- Long wall of the box that a camera drone lands on. It closes the side and keeps the end walls from racking.
- Measure along from mid-length and up the slope from the lower edge; the wall leans in by 8.5°.
- End walls: inner faces at ±213 mm, outer faces at ±215 mm, each with a notch for a 16 mm tab centred 58 mm up.
- Deck: 2 mm thick, standing about 0.5 mm proud of the top edge 121 mm up, with 16 mm tabs at ±80 mm.
- Tapped M3 blocks behind the wall at ±208 mm, 28 mm and 96 mm up.
- Landing with forward drift drags each wall lengthwise with about 100 N.
- Batteries inside need air from low down; it leaves through the deck.
- One design must fit left and right. 200 a year, without moulds.

A wall loaded along its own plane can be thin. This one is 2 mm phenolic laminate, routed from sheet, 426 mm long between the end walls and 121 mm high.

One tab at each end reaches through to the end wall's outer face, and two notches in the top edge take the deck's tabs. If those two tabs alone took the 100 N drag, each would press on 2 × 1.5 mm of notch with about 17 MPa. Four M3 screws hold the wall to its blocks. Reliefs for the cutter at tabs and notches let the joints close fully.

A row of thirteen upright slots, 6 × 12 mm, is centred 11 mm above the lower edge. It lets air in low and leaves the sheet above it whole against racking. Everything is symmetrical about mid-length, so the same panel turned round fits the other side. A grid of shallow grooves on the outer face is decoration.

The part in CadQuery (millimetres):

```python
"""Side panel."""

import cadquery as cq

M3_CLEAR = 3.4
PLATE_T = 2
SHROUD_L = 430
INNER_Y = SHROUD_L / 2 - PLATE_T
SIDE_H = 121
TAB_W, TAB_PLAY, RELIEF_D = 16, 0.1, 3
PLATE_TAB_AT = 58
DECK_PLATE_TAB_Y = 80
BLOCK = 10
BLOCK_STAGGER = 4
CORNER_BLOCKS_AT = (24, 92)
SIDE_SLOT, SIDE_SLOT_PITCH, SIDE_SLOTS, SIDE_SLOT_AT = (6, 12), 32, 13, 11
WEAVE_PITCH, WEAVE_FROM, WEAVE_ROWS, SEAM_W, SEAM_DEPTH = 26, 11, 4, 1, 0.25  # the seams of the panels' basket weave, routed as grooves
SIDE_HOLES = [(i * (INNER_Y - BLOCK / 2), at + BLOCK_STAGGER) for i in (1, -1) for at in CORNER_BLOCKS_AT]


def notch(depth):
    """The notch for a tab, in an edge that runs along x, with a relief for the cutter in each corner."""
    half, relief = TAB_W / 2 + TAB_PLAY, RELIEF_D / 2
    corners = (
        cq.Workplane("XY")
        .pushPoints([(relief - half, -depth), (half - relief, -depth)])
        .circle(relief)
        .extrude(PLATE_T)
    )
    return cq.Workplane("XY").rect(2 * half, 2 * depth).extrude(PLATE_T).union(corners)


def tab_reliefs():
    """Reliefs for the cutter at both roots of the tabs that stand on the panel's ends."""
    return (
        cq.Workplane("XY", origin=(0, PLATE_TAB_AT, 0))
        .rarray(2 * INNER_Y, TAB_W + RELIEF_D, 2, 2)
        .circle(RELIEF_D / 2)
        .extrude(PLATE_T)
    )


def seams(points, length, width):
    """Grooves of one direction of the weave, centred on the points."""
    return (
        cq.Workplane("XY", origin=(0, 0, PLATE_T))
        .pushPoints(points)
        .rect(length, width)
        .extrude(-SEAM_DEPTH)
    )


# each seam runs out past the panel's edge
columns = round(SHROUD_L / WEAVE_PITCH / 2 - 0.5)
upright = seams(
    [((k + 0.5) * WEAVE_PITCH, SIDE_H / 2) for k in range(-columns, columns)],
    SEAM_W,
    SIDE_H + 3 * SEAM_W,
)
level = seams(
    [(0, WEAVE_FROM + k * WEAVE_PITCH) for k in range(WEAVE_ROWS)],
    SHROUD_L + 3 * SEAM_W,
    SEAM_W,
)

tabs = cq.Workplane("XY", origin=(0, PLATE_TAB_AT, 0)).box(
    SHROUD_L, TAB_W, PLATE_T, centered=(True, True, False)
)
slots = (
    cq.Workplane("XY", origin=(0, SIDE_SLOT_AT, 0))
    .rarray(SIDE_SLOT_PITCH, 1, SIDE_SLOTS, 1)
    .slot2D(SIDE_SLOT[1], SIDE_SLOT[0], 90)
    .extrude(PLATE_T)
)
holes = cq.Workplane("XY").pushPoints(SIDE_HOLES).circle(M3_CLEAR / 2).extrude(PLATE_T)

panel = (
    cq.Workplane("XY")
    .box(2 * INNER_Y, SIDE_H, PLATE_T, centered=(True, False, False))
    .union(tabs)
    .cut(tab_reliefs())
    .cut(notch(PLATE_T).translate((-DECK_PLATE_TAB_Y, SIDE_H, 0)))
    .cut(notch(PLATE_T).translate((DECK_PLATE_TAB_Y, SIDE_H, 0)))
    .cut(slots)
    .cut(holes)
    .cut(upright)
    .cut(level)
)

result = panel
```
